A mower's cutter motor sits in a round cup that slides up and down in a fixed tower. A flexible seal has to close the gap between them against hose water and clippings. Datum: the cup's axis, z = 0 at the roof of the upper groove, mm.
- Upper end: an open groove 5 deep round the tower, between radius 50.3 and 52.7.
- Lower end: a 1.2 gap between the cup's flat underside (radius up to 46.5) and a plate screwed to it. A collar of radius 40.5 centres the seal. The plate's face lies at z = −57.2 in the middle setting.
- Travel from there: 20 down, 35 up.
- Room: outside the tower at radius 50.3, inside a well of radius 70.
- The cup weighs 9 N with its motor and must sink by its own weight, so the seal may pull with 3 N at most.
- Sun, ozone, grass juice, frost.
- 20,000 a year.

Frost, ozone and wet grass suit EPDM. The part is pressed between two mould halves round a mandrel, and stretched off it afterwards.

Three folds give six sloping panels, each about 15.7 mm long, 94 mm in all. Fully lowered, the folded part must span about 69 mm, so the panels still slope and don't stretch. Fully raised, 14 mm remain for six walls of 1 mm. A 1 mm wall in 45 Shore A rubber is estimated to pull with 2 N, which leaves the cup's 9 N in charge. The folds reach a radius of 66.9 mm in the middle setting and at most about 68.5 mm when raised, so they stay clear of the well.

The upper cuff is 3 mm thick and is squeezed to about 2.4 mm in its groove, so it seals without a clamp.

The lower flange is 1 mm thick with a narrow bead, 1.7 mm high in all. Only the bead is pressed down to 1.2 mm, so light clamping seals it and the plate doesn't bow.

The model, in build123d:

```python
"""Cutter bellows, drawn in the middle setting; z = 0 lies 116 mm below the roof of the upper groove. Seals the cup to the tower; the plate, whose face is at SHIELD_Z, presses a bead on the bellows' flange against the cup. A 1 mm wall of 45 Shore A pulls with 2 N at most, against the 9 N of the cup with its motor."""

from build123d import *

SHIELD_Z = 58.8
BELLOWS_WEB, BELLOWS_BEAD_R, BELLOWS_BEAD = 1, 44.5, (1.4, 0.4, 1.7)  # the bead's foot, its flat, and its height with the web
TOWER_R = 47.3
WELL_ROOF = 116


def mirrored(half):
    return [*half, *((-x, y) for x, y in reversed(half))]


def revolved(profile):
    with BuildPart() as part:
        with BuildSketch(Plane.XZ):
            Polygon(*profile, align=None)
        revolve(axis=Axis.Z)
    return part.part


def bellows_line():
    """The middle of the bellows' wall, from its flange up to its cuff."""
    low, high, folds = SHIELD_Z + BELLOWS_WEB, WELL_ROOF - 7, 3
    return [(TOWER_R + (5.2, 18.6)[k % 2], low + (high - low) * k / (2 * folds)) for k in range(2 * folds + 1)]


line, cuff, top = bellows_line(), (TOWER_R + 2.5, TOWER_R + 5.5), WELL_ROOF - 0.5
outer, inner, neck = [(r + 0.95, z) for r, z in line], [(r - 0.95, z) for r, z in line], line[-1][1]
foot, flat, height = BELLOWS_BEAD
bead = [(BELLOWS_BEAD_R + r, SHIELD_Z + z) for r, z in mirrored([(foot / 2, BELLOWS_WEB), (flat / 2, height)])]

result = revolved([(41, SHIELD_Z), (outer[0][0], SHIELD_Z), *outer, (cuff[1], neck + 1.5), (cuff[1], top), (cuff[0], top), (cuff[0], neck + 1), *reversed(inner), *bead, (41, line[0][1])])
```
